This lid moves the skin under a robot's eye, the left one as the viewer sees it, for smiles and blinks. Datum: midway between the eyes, x outward to the viewer's left, y to the rear, z up.

- Eyeball: radius 14 mm, centre at x = 31.5. The skin lies round the lid at a radius of 15.9.
- It swings 12° up and 8° down from rest on a 3 mm pin along x through the eye's centre height. Only x = 5.35 to 11.65 of the pin is free for it.
- At rest its upper edge lies 24° below straight ahead. The skin's margin hooks round that edge.
- A 4 x 1 mm magnet holds the skin at x = 31.5, 49° below straight ahead, its face at a radius of 16.3. A mating magnet in the skin drags it sideways. Round that magnet the skin has a recess 6.6 mm across, out to a radius of 17.4.
- A link drives it with up to 45 N: an M2 shoulder screw 10 mm from the pin, 5° behind straight down, seat at x = 5.5.
- 50 a year.

Between the eyeball at 14 mm and the skin at 15.9 there is room for a thin shell only. It runs from 14.6 to 15.8 mm radius, 1.2 mm thick, and clears the eye by 0.6. It reaches from 24° to 66° below straight ahead.

The only free piece of pin is near the nose, so the shell hangs from one side. To keep it from tilting, the hub fills that gap: 6 mm long, 7 mm across, with 0.15 mm of play at each end, and reamed to 3.03 mm. A web joins hub, lever and shell, so the link's push goes straight into the shell.

The lever ends in a 6.4 mm boss with a brass insert for the shoulder screw. The magnet lies in a cup whose rim stands 1 mm above it. The rim takes the skin's sideways drag, which a magnet alone would give way to.

These curved forms in one piece call for sintered PA12.

The model, in CadQuery:

```python
"""Left lower lid, as the viewer sees it. Here x runs to the viewer's right, so the finished lid lies at negative x."""

import math
import cadquery as cq

EYE_X, EYE_R = 31.5, 14
LID_IN = 14.6
LID_OUT = 15.8
HORN_FACE = 12
HORN_R = 10
INSERT, INSERT_BOSS = (3, 4), 6.4  # each shoulder screw in nylon seats on a brass insert M2
HUB_T = 4.5
RIB_X = 17.5
INNER_FACE = RIB_X - HORN_FACE
LID_SPAN, LID_WEB = (-66, -24), -49
LID_LEVER, LID_ANCHOR = -95, -49
LID_PIN, LID_HUB, LID_ARM = (3, 16), (INNER_FACE, 11.5), (4.2, 7, 9.5)
LID_SEAT, LID_CUP = 15.3, 1  # the magnet lies in a cup
LID_BORE = LID_PIN[0] + 0.03  # the stock oversize reamer, since the bought pin has no play of its own
CUP_PLAY = 0.3
LID_MAGNET = (4, 1)
X = cq.Vector(1, 0, 0)


def lid_way(degrees):
    """From the eye's centre, so far above straight ahead."""
    return cq.Vector(0, -math.cos(math.radians(degrees)), math.sin(math.radians(degrees)))


def section(degrees):
    """A workplane through the lid's axis, with its y along lid_way."""
    return cq.Workplane(cq.Plane((0, 0, 0), X, X.cross(lid_way(degrees))))


def across(radius, y):
    """Half the chord of a circle at height y."""
    return math.sqrt(radius**2 - y**2)


(first, last), (x0, x1), (clear, root, arm) = LID_SPAN, LID_HUB, LID_ARM
d, high = LID_MAGNET
pin = lid_way(LID_LEVER) * HORN_R

# shell and arm
shell = (
    section(first)
    .moveTo(x0, 1)
    .lineTo(x1, 1)
    .lineTo(x1, clear)
    .lineTo(EYE_X - across(LID_IN, clear), clear)
    .threePointArc((EYE_X, LID_IN), (EYE_X + across(LID_IN, root), root))
    .lineTo(EYE_X + across(LID_OUT, root), root)
    .threePointArc((EYE_X, LID_OUT), (EYE_X - across(LID_OUT, arm), arm))
    .lineTo(EYE_X - EYE_R + 1, arm)
    .lineTo(x0, root)
    .close()
    .revolve(last - first, (0, 0), (-1, 0))
)

# web between the arm and the lever
web = (
    section(LID_LEVER)
    .polyline([(INNER_FACE, 1), (x1, 1), (x1, root), (INNER_FACE, root)])
    .close()
    .revolve(LID_WEB - LID_LEVER, (0, 0), (-1, 0))
)

# lever and hub
inner = cq.Workplane("YZ", origin=(INNER_FACE, 0, 0))
lever = (
    inner.center(pin.y / 2, pin.z / 2)
    .slot2D(HORN_R + INSERT_BOSS, INSERT_BOSS, 180 - LID_LEVER)
    .extrude(HUB_T)
)
hub = cq.Workplane("YZ", origin=(x0, 0, 0)).circle(7 / 2).extrude(x1 - x0)

# magnet cup
anchor = cq.Workplane(cq.Plane((EYE_X, 0, 0), X, lid_way(LID_ANCHOR)))
cup = anchor.workplane(offset=LID_IN).circle(INSERT_BOSS / 2).extrude(LID_SEAT - LID_IN + high + LID_CUP)
pocket = anchor.workplane(offset=LID_SEAT).circle((d + CUP_PLAY) / 2).extrude(high + 3)

# pin bore with a lead-in at its mouth
bore_r, lead = (LID_BORE - 0.01) / 2, 0.3  # reamed to 3.03
bore = (
    cq.Workplane("XY")
    .polyline([(x0, 0), (x0, bore_r + lead), (x0 + lead, bore_r), (x1, bore_r), (x1, 0)])
    .close()
    .revolve(360, (0, 0), (1, 0))
)

insert_hole = (
    cq.Workplane("YZ", origin=(INNER_FACE, pin.y, pin.z))
    .circle(INSERT[0] / 2)
    .extrude(INSERT[1] + 1)
)

part = (
    shell.union(web)
    .union(lever)
    .union(hub)
    .union(cup)
    .cut(pocket)
    .cut(bore)
    .cut(insert_hole)
)

result = part.mirror("YZ")
```
